We need one body for the three quarter-turn ball valves of a coolant unit: 6,000 a year. It holds water or 25% glycol at up to 10 bar and 55 °C.

Datum: ball centre, z along the bore, x along the stem.
- Ball 48 mm in diameter, between two floating seats of 41.6 mm outside and 31 mm bore, backed at z ±22. The body backs the one at −22.
- At z −30 a 38 x 1.5 mm tube is welded on.
- At the other end a plug screws in: M54 x 1.5, thread from z 11 to 22, with a 62 mm collar that stops at z 26. A 52 x 2.5 O-ring sits on the plug's 52 mm neck, behind the collar.
- Stem 12 mm, with a 15.6 mm collar whose underside is at x 46.
- At x 50 a 42 mm square cover plate, held by two M4 screws at z ±15, and an ISO 5211 F03 drive: four M5 on a 36 mm circle.

With a barrel, a side neck and a square pad in one piece, 6,000 a year justifies investment casting. It is 316, for the coolant and for welding to the pipe, and only the fits are machined.

Everything along the bore is cut from the mouth in one chucking: a 56 mm O-ring bore, the thread, a 52.4 mm cavity that lets the ball pass, a 42 mm pocket for the far seat and a 31 mm outlet. The O-ring has 2 mm for its 2.5 mm cord, a 20% squeeze. The barrel is 62 mm outside, which leaves a wall of 3 mm at the mouth and about 2.8 mm at the corner of the far pocket. At 10 bar the mouth sees 1.0 x 56/(2 x 3) = 9 MPa.

A 22 mm neck carries the 42 x 42 x 8 mm pad. The stem's 12 mm hole opens to 16 mm for the last 4 mm, where its collar rests. The screw holes go right through the pad beside the neck, so none ends blind. A 0.6 mm lead-in at the mouth protects the O-ring on its way in.

The part in FreeCAD (millimetres):

```python
"""Valve body."""

from math import radians, sin

import FreeCAD as App
import Part
from FreeCAD import Vector

TUBE = 38
SEAT_D, SEAT_BORE, SEAT_Z = 42, 31, (14, 22)
BODY_D = 62
THREAD = 54
CAVITY = 52.4
GLAND_BORE = 56
THREAD_Z = (11, 22)
MOUTH_Z = 26
BODY_BACK = 30
STEM = 12
PAD_X = 50
PAD_W = 42
PAD_T = 8
STEM_COLLAR = (16, 4)
PAD_SCREW = round(18 * sin(radians(45)), 2)
GLAND_SCREWS = [(-15, 0), (15, 0)]
LEAD_IN = 0.6


def turned(points):
    """A turned piece, from the (r, z) of its half section."""
    outline = Part.makePolygon([Vector(r, 0, z) for r, z in [*points, points[0]]])
    return Part.Face(outline).revolve(Vector(0, 0, 0), Vector(0, 0, 1), 360)


def edges_inside(shape, box):
    """The edges of a shape that lie wholly in a box."""
    return [e for e in shape.Edges if box.isInside(e.BoundBox)]


def drill(diameter, depth, x, y=0, z=0):
    """A drill that goes in from x, towards the barrel."""
    return Part.makeCylinder(diameter / 2, depth, Vector(x, y, z), Vector(-1, 0, 0))


MOUTH = [(GLAND_BORE / 2 + LEAD_IN, MOUTH_Z), (GLAND_BORE / 2, MOUTH_Z - 1), (GLAND_BORE / 2, THREAD_Z[1]),
         (THREAD / 2, THREAD_Z[1]), (THREAD / 2, THREAD_Z[0]), (CAVITY / 2, THREAD_Z[0])]
POCKET = [(SEAT_D / 2 + 0.5, SEAT_Z[0]), (SEAT_D / 2, SEAT_Z[0] + 1), (SEAT_D / 2, SEAT_Z[1]), (SEAT_BORE / 2, SEAT_Z[1])]
BODY_OUT = [(BODY_D / 2, MOUTH_Z), (BODY_D / 2, -19), (TUBE / 2, -26.5), (TUBE / 2, -BODY_BACK)]
BODY_IN = [*MOUTH, (CAVITY / 2, -SEAT_Z[0]), *[(r, -z) for r, z in POCKET], (SEAT_BORE / 2, -BODY_BACK)]


def make_valve_blank():
    """The outside of the ball valve's body."""
    neck_z = BODY_OUT[2][1]
    pad_back = PAD_X - PAD_T
    # the boss's seam is turned to the side, clear of the barrel's seam
    boss = Part.makeCylinder(STEM - 1, pad_back, Vector(0, 0, 0), Vector(1, 0, 0))
    boss = boss.rotated(Vector(0, 0, 0), Vector(1, 0, 0), -90)
    pad = Part.makeBox(PAD_T, PAD_W, PAD_W, Vector(pad_back, -PAD_W / 2, -PAD_W / 2))
    pad = pad.makeFillet(4, [e for e in pad.Edges if e.BoundBox.XLength > PAD_T / 2])

    blank = turned([(0, MOUTH_Z), *BODY_OUT, (0, -BODY_BACK)])
    blank = blank.makeFillet(1.5, [e for e in blank.Edges if abs(e.CenterOfMass.z - neck_z) < 0.01])
    blank = blank.fuse(boss).removeSplitter()
    # where the boss meets the barrel
    blank = blank.makeFillet(1.5, edges_inside(blank, App.BoundBox(25, -STEM, -STEM, 35, STEM, STEM)))
    blank = blank.fuse(pad).removeSplitter()
    # where the boss meets the pad
    return blank.makeFillet(
        1.5, edges_inside(blank, App.BoundBox(pad_back - 1, -STEM, -STEM, pad_back + 1, STEM, STEM))
    )


body = make_valve_blank().cut(turned([(0, MOUTH_Z), *BODY_IN, (0, -BODY_BACK)]))

collar_x = PAD_X - STEM_COLLAR[1]
holes = [
    drill(STEM, PAD_X, PAD_X),
    drill(STEM_COLLAR[0], STEM_COLLAR[1], PAD_X),
    Part.makeCone(STEM / 2 + LEAD_IN, STEM / 2, LEAD_IN, Vector(collar_x, 0, 0), Vector(-1, 0, 0)),
]
holes += [drill(5, PAD_T, PAD_X, y, z) for y in (-PAD_SCREW, PAD_SCREW) for z in (-PAD_SCREW, PAD_SCREW)]
holes += [drill(4, PAD_T, PAD_X, y, z) for z, y in GLAND_SCREWS]

result = body
for hole in holes:
    result = result.cut(hole)
result = result.removeSplitter()
Part.show(result)
```
